On a small robot's plate, the battery holder must stand clear of the plate so that its two 1.6 mm leads can leave through its floor. A small circuit board shares the same support. Positions are from the first holder screw: x to the tail, y to the right.

- Holder: two M3 screws through to the plate, at (0, 0) and (−10.6, 22.7). With its cells it weighs about 100 g. The leads come down near x = 11 and x = 29, behind the support.
- Circuit board: 15.5 × 18 mm, centred at (−15, −41.8), glued down. Soldered pins stand 1.4 mm out of its underside, within 9 × 12 mm.
- Room: sensor plugs end at x = −33. The motors' ends begin at x = 7.9, beyond y = 27 and y = −43.
- Needed: 1,000 a year.

This is a spacer with hardly any load, so I rout it from 6 mm plywood. That needs no mould, takes glue well, and leaves ample height for a 1.6 mm lead under the holder.

The block is 29 mm long and 85 mm wide. It stops at x = 6, ahead of where the leads come down. Both rear corners are cut off by 12.5 mm, which gives the motors' ends more room.

Two 3.4 mm holes pass the holder's screws, which clamp holder, block and plate together.

Under the circuit board I rout a pocket 11 × 14 mm and 2.5 mm deep. The soldered pins hang free in it, and a border of at least 2 mm is left all round for the glue. The pocket's corners have 2 mm radius, which suits a 4 mm cutter.

The model, in CadQuery:

```python
"""Plywood block. x and y are measured from the middle of the wheels' axle, so the first holder screw is at (-60.5, 8.3); z = 0 is the plate's top."""

from math import cos, radians, sin
import cadquery as cq

M3_CLEAR = 3.4
PLY_FRONT, PLY_REAR, PLY_Y, PLY_T, PLY_CORNER = -83.5, -54.5, 42.5, 6, 12.5
JUNCTION_AT = (-75.5, -33.5)
RELIEF_SIZE, RELIEF_DEPTH, RELIEF_R = (11, 14), 2.5, 2  # room for the soldered pins
HOLDER_AT, HOLDER_TURN = (-60.5, 8.3), 25
HOLDER_SCREWS = (0, 25)


def mirrored(points):
    """An outline from its half on the +y side."""
    return points + [(x, -y) for x, y in reversed(points) if y]


def holder_point(along):
    return HOLDER_AT[0] - along * sin(radians(HOLDER_TURN)), HOLDER_AT[1] + along * cos(radians(HOLDER_TURN))


HOLDER_BOLTS = [holder_point(along) for along in HOLDER_SCREWS]

block = (
    cq.Workplane("XY")
    .polyline(mirrored([(PLY_REAR, PLY_Y - PLY_CORNER), (PLY_REAR - PLY_CORNER, PLY_Y), (PLY_FRONT, PLY_Y)]))
    .close()
    .pushPoints(HOLDER_BOLTS)
    .circle(M3_CLEAR / 2)
    .extrude(PLY_T)
)
relief = (
    cq.Workplane("XY")
    .box(*RELIEF_SIZE, RELIEF_DEPTH, centered=(True, True, False))
    .edges("|Z")
    .fillet(RELIEF_R)
    .translate((*JUNCTION_AT, PLY_T - RELIEF_DEPTH))
)

result = block.cut(relief)
```
